This piece is the roof and both outer walls of a two-port module cage pressed into a circuit board. Millimetres: x from the mouth, y from the centre plane, z from the floor's underside.

- Inner faces: y = ±14.125, z = 9.2. Length 48.55.
- Board face z = -0.25, board 2.4 thick. Plated 1.4 holes at y = 14.25, x = 12.45 + 9.7n, and y = -14.25, x = 17.3 + 9.7n (n = 0 to 3).
- Floor: from x = 6.2 to 33.6 its corner rises to z = 0.73 under the walls, with slots 2 long round the pins. Side windows 1.8 x 0.9 at x = 10.5 and 23.5, z = 1.85. Keys 1.3 long at x = 2.55, to be staked; one may pull forward with 68 N.
- Rear cover: windows 2.4 x 1.1 at x = 46.6; y = ±8 on top, z = 3.6 on the sides.
- Divider, 0.25 thick: 1.1 wide hooks 0.15 ahead of (toward +y) and 1.4 behind (toward -y) x = 12.1, 20.2, 28.3, 36.4, entering 1.25 further forward.
- Bezel to ground, at x = 3 to 5: 0.3 above, 0.375 beside.
- Air holes up to 3; no rust; 500,000 a year.

One strip of 0.25 mm nickel silver, folded twice in a progressive die, gives roof and walls. It needs no plating, because its cut edges do not rust.

The walls end at z = 0.75, just clear of the floor's corner. Apart from pins and stubs, only the nose, up to x = 6.1, reaches lower, to z = 0. There a dovetail notch, 1.35 wide at its mouth and 1.65 at its top, keeps the staked key from dropping. It does not bear the 68 N alone: under the relief in its corner the wall is only 0.15 high, and in hard strip, which yields near 500 MPa, it gives way at 0.15 x 0.25 x 500 = 19 N. The floor then creeps forward by up to 0.1, until its slots meet the shoulders of the pins. At least two on each wall meet its corner over 0.25 x 0.34 each, and bear 2 x 0.25 x 0.34 x 500 = 85 N.

Each wall has four eye pins, 1.6 across for the 1.4 holes, with tips 2.05 below the board's face. Their shoulders and three short stubs land on the board.

Eight lanced catches stand 0.34 proud and hold floor and cover without screws. Square windows of 1.3 pass the divider's hooks, which then slide back over solid roof.

Ten fingers, six above and four beside, are rooted at the mouth so that the bezel slides up their ramps. Their ramps end 0.41 proud, more than either gap. The roof has 24 vents of 2 mm.

The part in CadQuery (millimetres):

```python
"""Shell."""

from math import asin, cos, degrees, radians, sin, tan
import cadquery as cq

T = 0.25
BEND_R = 0.3
SLIT = 0.3
PLAY, END_PLAY = 0.05, 0.1  # under the flanges, between cut edges
PORT_W, PORT_H, PORT_L = 14, 8.95, 48.8
PITCH = PORT_W + T
WIDTH, HEIGHT = 2 * PORT_W + 3 * T, PORT_H + 2 * T
SIDES = (-1, 1)
PORTS = [side * PITCH / 2 for side in SIDES]
SHELL_L = PORT_L - T
HEM_Z = 0.75  # lower edge of walls and cover
BOARD_Z = -T  # the host board's face, 9.7 under the roof; shoulders, stubs and the divider's folded tabs land on it
VENT_D, VENT_PITCH, VENT_COUNT = 2, 9, 4
VENT_ROWS = [(16.3, 2.9), (11.8, 6.9), (16.3, 10.9)]  # first x, y
FINGER_X, FINGER_W = 0.9, 1.3
FINGER_LEGS = [(0.6, 0), (0.6, 42), (4.2, 5)]  # length, direction; a low crest lets the bezel pass without crushing it
FINGER_WINDOW_L, FINGER_SLIT_L = 5.7, 6.5
ROOF_FINGER_PITCH = 3.8
WALL_FINGER_Z = (2.6, 6.7)
PIN_L, PIN_BEAM, PIN_SHOULDER = 2.3, 0.4, 1.8
WALL_PIN = (1.6, BOARD_Z, -PIN_L, 0.3)  # across the eye, z of shoulder and tip, outline within the shoulder; seated on the board
WALL_PIN_PITCH, WALL_PIN_COUNT = 9.7, 4
WALL_PIN_X = {-1: 17.3, 1: 12.45}  # staggered
SLOT_W = 0.45
STUBS = [(34.8, 1), (39.2, -1), (44.2, 1)]  # x, side of the barb
STUB_OUTLINE = [(-0.3, HEM_Z), (-0.3, BOARD_Z), (0, BOARD_Z), (0.45, 0.2), (0.3, 0.5), (0.3, HEM_Z)]
NOSE_L = 6.2
KEY_X, KEY_L = 2.55, 1.3  # the floor's keys in the nose of the walls
KEY_FLARE = 0.15  # staked into the dovetail of their notches
CATCH_H = 0.35
FLOOR_CATCH_X, FLOOR_CATCH_Z, FLOOR_CATCH = (10.5, 23.5), 1.8, (1.5, 0.9)  # width, length
COVER_CATCH_X, COVER_CATCH_Y, COVER_CATCH_Z, COVER_CATCH = 46.65, 8, 3.6, (2.1, 1.1)
FOLD_R = 0.2
ROOF_SLOT_X, ROOF_SLOT_PITCH, ROOF_SLOT_COUNT, ROOF_SLOT_L = 12.1, 8.1, 4, 4
HOOK_W, HOOKS = 1.1, [(-0.15, 1), (1.4, -1)]  # x from the slot's middle, side
HOOK_WINDOW = HOOK_W + 2 * END_PLAY  # large enough to pass a formed hook
HOOK_SLIDE = 1.25  # each open hook rises through its window, then slides back clear of the roof
ROOF_SLOTS = [ROOF_SLOT_X + i * ROOF_SLOT_PITCH for i in range(ROOF_SLOT_COUNT)]
WALL_PINS = {side: [x + i * WALL_PIN_PITCH for i in range(WALL_PIN_COUNT)] for side, x in WALL_PIN_X.items()}
FLOOR_CATCHES = [cq.Plane((x, side * WIDTH / 2, FLOOR_CATCH_Z), (-side, 0, 0), (0, side, 0))
                 for x in FLOOR_CATCH_X for side in SIDES]
COVER_CATCHES = [cq.Plane((COVER_CATCH_X, side * WIDTH / 2, COVER_CATCH_Z), (0, 0, -side), (0, side, 0)) for side in SIDES]
COVER_CATCHES += [cq.Plane((COVER_CATCH_X, side * COVER_CATCH_Y, HEIGHT), (0, 1, 0), (0, 0, 1)) for side in SIDES]
CATCHES = [(FLOOR_CATCHES, FLOOR_CATCH), (COVER_CATCHES, COVER_CATCH)]


def strip(workplane, start, legs, radius=BEND_R):
    """Side view of bent strip whose middle runs from start along legs of (length to the corner, direction)."""
    middle_r = radius + T / 2
    turns = [following[1] - leg[1] for leg, following in zip(legs, legs[1:])] + [0]
    setback = 0
    x, y = start
    left, right = [], []
    for (length, direction), turn in zip(legs, turns):
        u, v = cos(radians(direction)), sin(radians(direction))
        flat_start, setback = setback, middle_r * tan(radians(abs(turn) / 2))
        for along in (flat_start, length - setback):
            left.append((x + along * u - v * T / 2, y + along * v + u * T / 2))
            right.append((x + along * u + v * T / 2, y + along * v - u * T / 2))
        x, y = x + length * u, y + length * v

    outline = workplane.moveTo(*right[0])
    for edge in (left, right[::-1]):
        outline = outline.lineTo(*edge[0]).lineTo(*edge[1])
        for bend_end, flat_end in zip(edge[2::2], edge[3::2]):
            outline = outline.tangentArcPoint(bend_end, relative=False).lineTo(*flat_end)
    return outline.close()


def eye_pin(width, shoulder_z, tip_z, root):
    """Eye-of-the-needle pin under its shoulder."""
    depth = (shoulder_z - tip_z - root) / 2
    eye = (
        cq.Workplane("XZ", origin=(0, 0, shoulder_z - depth))
        .ellipse(width / 2, depth + root)
        .ellipse(width / 2 - PIN_BEAM, depth - T)
        .extrude(T / 2, both=True)
    )
    return (
        cq.Workplane(origin=(0, 0, shoulder_z))
        .box(PIN_SHOULDER, T, HEM_Z - shoulder_z, centered=(True, True, False))
        .union(eye)
    )


def dovetail(length):
    """Key of the floor, or its notch, which widens upward from length."""
    low, high = length / 2, length / 2 + KEY_FLARE
    return (
        cq.Workplane("XZ", origin=(KEY_X, T / 2, 0))
        .polyline([(-low, 0), (low, 0), (high, T), (-high, T)])
        .close()
        .extrude(T)
    )


def finger_window(length):
    """Opening round a bezel finger, with a slit along each side."""
    slits = (
        cq.Workplane()
        .pushPoints([(FINGER_SLIT_L / 2, side * (FINGER_W + SLIT) / 2) for side in SIDES])
        .slot2D(FINGER_SLIT_L, SLIT)
        .extrude(-T)
    )
    return (
        cq.Workplane(origin=(SLIT, 0, 0))
        .rect(length - SLIT, FINGER_W + SLIT, centered=(False, True))
        .extrude(-T)
        .union(slits)
    )


def finger(legs, radius):
    """Bezel finger: a steep ramp at the mouth, and a free end that points rearward."""
    return strip(cq.Workplane("XZ", origin=(0, FINGER_W / 2, 0)), (0, -T / 2), legs, radius).extrude(FINGER_W)


def catch_rise(length):
    """Slope of a catch, in degrees."""
    return degrees(asin(CATCH_H / length))


def place(part, planes):
    """Copies of a part, one on each plane."""
    return cq.Workplane().newObject([part.val().moved(plane.location) for plane in planes])


wall_y, leg = (WIDTH - T) / 2, HEIGHT - T / 2 - HEM_Z
fingers = [cq.Plane((FINGER_X, port + i * ROOF_FINGER_PITCH, HEIGHT), (1, 0, 0), (0, 0, 1))
           for port in PORTS for i in (-1, 0, 1)]
fingers += [cq.Plane((FINGER_X, side * WIDTH / 2, z), (1, 0, 0), (0, side, 0)) for side in SIDES for z in WALL_FINGER_Z]

# Roof and walls
shell = strip(cq.Workplane("YZ"), (-wall_y, HEM_Z), [(leg, 90), (2 * wall_y, 0), (leg, -90)]).extrude(SHELL_L)

# Nose with the key's notch, pins and standoff stubs of each wall
reliefs = (
    cq.Workplane("XZ")
    .pushPoints([(KEY_X + end * (KEY_L / 2 + KEY_FLARE), T + PLAY) for end in SIDES])
    .circle(SLIT / 2)
    .extrude(T, both=True)
)
nose = (
    cq.Workplane()
    .box(NOSE_L - END_PLAY, T, HEM_Z + T, centered=(False, True, False))
    .cut(dovetail(KEY_L + PLAY))
    .cut(reliefs)
)
pin = eye_pin(*WALL_PIN)
for side in SIDES:
    shell = shell.union(nose.translate((0, side * wall_y, 0)))
    for x in WALL_PINS[side]:
        shell = shell.union(pin.translate((x, side * wall_y, 0)))
    for x, barb in STUBS:
        stub = (
            cq.Workplane("XZ", origin=(x, side * wall_y + T / 2, 0))
            .polyline([(barb * u, z) for u, z in STUB_OUTLINE])
            .close()
            .extrude(T)
        )
        shell = shell.union(stub)

# Vents, and slots for the divider
vents = (
    cq.Workplane(origin=(0, 0, HEIGHT))
    .pushPoints([(x + i * VENT_PITCH, side * y) for x, y in VENT_ROWS for i in range(VENT_COUNT) for side in SIDES])
    .circle(VENT_D / 2)
    .extrude(-T)
)
slots = (
    cq.Workplane(origin=(0, 0, HEIGHT))
    .pushPoints([(x, 0) for x in ROOF_SLOTS])
    .rect(ROOF_SLOT_L, SLOT_W)
    .extrude(-T)
)
hook_windows = (
    cq.Workplane(origin=(0, 0, HEIGHT))
    .pushPoints([(slot + x - HOOK_SLIDE, side * HOOK_WINDOW / 2) for slot in ROOF_SLOTS for x, side in HOOKS])
    .rect(HOOK_WINDOW, HOOK_WINDOW)
    .extrude(-T)
)
shell = shell.cut(vents).cut(slots).cut(hook_windows)

# Bezel fingers
shell = shell.cut(place(finger_window(FINGER_WINDOW_L), fingers))
shell = shell.union(place(finger(FINGER_LEGS, BEND_R), fingers))

# Catches, lanced and so hollow on the inside
for seats, (width, length) in CATCHES:
    opening = cq.Workplane().rect(width, length).extrude(-T)
    catch = strip(
        cq.Workplane("YZ", origin=(-width / 2, 0, 0)),
        (-length / 2 - T, -T / 2),
        [(T, 0), (length, catch_rise(length))],
        FOLD_R,
    ).extrude(width)
    shell = shell.cut(place(opening, seats)).union(place(catch, seats))

result = shell
```
